Wanted: the plate that joins a delivery robot's locker cabinet to its base. Positions are x across and y back from the centre, in mm.

Below, it rests on pillars with M8 screws at (±180, ±88) and M6 at (±165, ±280). Above stand six 20 mm square posts with M5 end threads, at x ±222 and y -208, 72 and 338. Side and rear covers bear on the posts' outer faces. The front cover leaves 390 mm inside, forward to y -353 in the middle and -340 at x ±175, with rounded corners. A 50 mm cable duct passes the centre.

It also carries M4 units: three converters and a back-up battery at (-120, -135), (-120, 5), (-120, 145) and (110, -110), holes at ±(36, 27); an amplifier at (110, 200), ±(36, 30); a relay at (-30, 150), ±(26, 20). A board at (110, 30) has M3 posts at ±45, ±35.

Allow 600 N from above and 104 N m sideways. Fifty a year.

Posts and pillars don't line up, so the plate has to carry load across between them. The longest step is 92 mm, from a front post to its M6 pillar. A post brings 600 / 6 = 100 N, and the sideways moment adds 104 / 0.444 / 3 = 78 N. That makes 16.4 N m. On a strip 100 mm wide and 5 mm thick it is about 39 MPa, which suits 5052.

At 5 mm the M4 and M3 threads can be cut straight into the plate, so the units need no nuts underneath. It is laser-cut, tapped and powder-coated, and stays flat without a bend.

The plate is 462 mm wide and stops 1 mm inside the posts' outer faces at sides and rear, so that the covers bear on posts only. In front it continues as a nose 384 mm wide, which fills most of the space behind the front cover with 3 mm to spare on each side. Its front edge is straight, at y -338, and the cover is curved, so a gap stays open there, 15 mm wide in the middle.

The part in build123d (millimetres):

```python
"""Cabinet floor."""

from build123d import *

SIDES = (1, -1)
CORNERS = {"front left": (1, -1), "front right": (-1, -1), "rear left": (1, 1), "rear right": (-1, 1)}
CLEAR = {2.5: 2.9, 3: 3.4, 4: 4.5, 5: 5.5, 6: 6.6, 8: 9}  # ISO 273 medium
BOARD_EDGE = 5
STANDOFF_AT = (180, 88)  # pillars with M8 screws
ROD_AT = (165, 280)
DUCT_D = 50
CONVERTER = (60, 74, 32)
AMPLIFIER = (60, 80, 25)
EAR = 6
FLOOR_T = 5
PROFILE = 20
FRAME_X, FRONT_POST, MIDDLE_POST, REAR_POST = 222, -208, 72, 338
FRAME_POSTS = [(sx * FRAME_X, y) for y in (FRONT_POST, MIDDLE_POST, REAR_POST) for sx in SIDES]
FRAME_SIDE, FRAME_FRONT, FRAME_REAR = FRAME_X + PROFILE / 2, FRONT_POST - PROFILE / 2, REAR_POST + PROFILE / 2
SHEET_W = 2 * FRAME_SIDE - 2
CONVERTERS_AT, BACKUP_AT, AMPLIFIER_AT, LOCK_BOARD_AT = [(-120, -135), (-120, 5), (-120, 145)], (110, -110), (110, 200), (110, 30)
ARM_RELAY, ARM_RELAY_AT = (40, 60, 40), (-30, 150)
LOCK_BOARD_W, LOCK_BOARD_L = 100, 80
FRONT_W = 396
LOW = (Align.CENTER, Align.CENTER, Align.MIN)
CUT = Mode.SUBTRACT


def rod(d, z0, z1, at=((0, 0),), mode=Mode.ADD):
    with Locations(*[(x, y, z0) for x, y in at]):
        Cylinder(d / 2, z1 - z0, align=LOW, mode=mode)


def outline(points, r=0):
    face = Face(Wire.make_polygon(points))
    face = face if face.normal_at().Z > 0 else Face(Wire.make_polygon(points[::-1]))
    return face.fillet_2d(r, face.vertices()) if r else face


def mirrored(x, y):
    return [(sx * x, sy * y) for sx, sy in CORNERS.values()]


def shifted(points, *origins):
    return [(ox + x, oy + y) for ox, oy in origins for x, y in points]


def ears(unit):
    w, l, _ = unit
    return [(s * (w / 2 + EAR), s * (l / 2 - 10)) for s in SIDES]


def board_holes(w, l):
    return mirrored(w / 2 - BOARD_EDGE, l / 2 - BOARD_EDGE)


STANDOFFS = mirrored(*STANDOFF_AT)
RODS = mirrored(*ROD_AT)
BAY_UNIT_SCREWS = [*shifted(ears(CONVERTER), *CONVERTERS_AT, BACKUP_AT), *shifted(ears(AMPLIFIER), AMPLIFIER_AT), *shifted(ears(ARM_RELAY), ARM_RELAY_AT)]
LOCK_BOARD_POSTS = shifted(board_holes(LOCK_BOARD_W, LOCK_BOARD_L), LOCK_BOARD_AT)

half, nose = SHEET_W / 2, FRONT_W / 2 - 6
right = [(half, FRAME_REAR - 1), (half, FRAME_FRONT), (nose, FRAME_FRONT), (nose, -325), (nose - 30, -338)]
with BuildPart() as floor:
    extrude(outline([*right, *[(-x, y) for x, y in right[::-1]]], 2), amount=FLOOR_T)
    for d, points in ((DUCT_D, [(0, 0)]), (CLEAR[8], STANDOFFS), (CLEAR[6], RODS), (CLEAR[5], FRAME_POSTS), (4, BAY_UNIT_SCREWS), (3, LOCK_BOARD_POSTS)):
        rod(d, 0, FLOOR_T, points, CUT)

result = floor.part
```
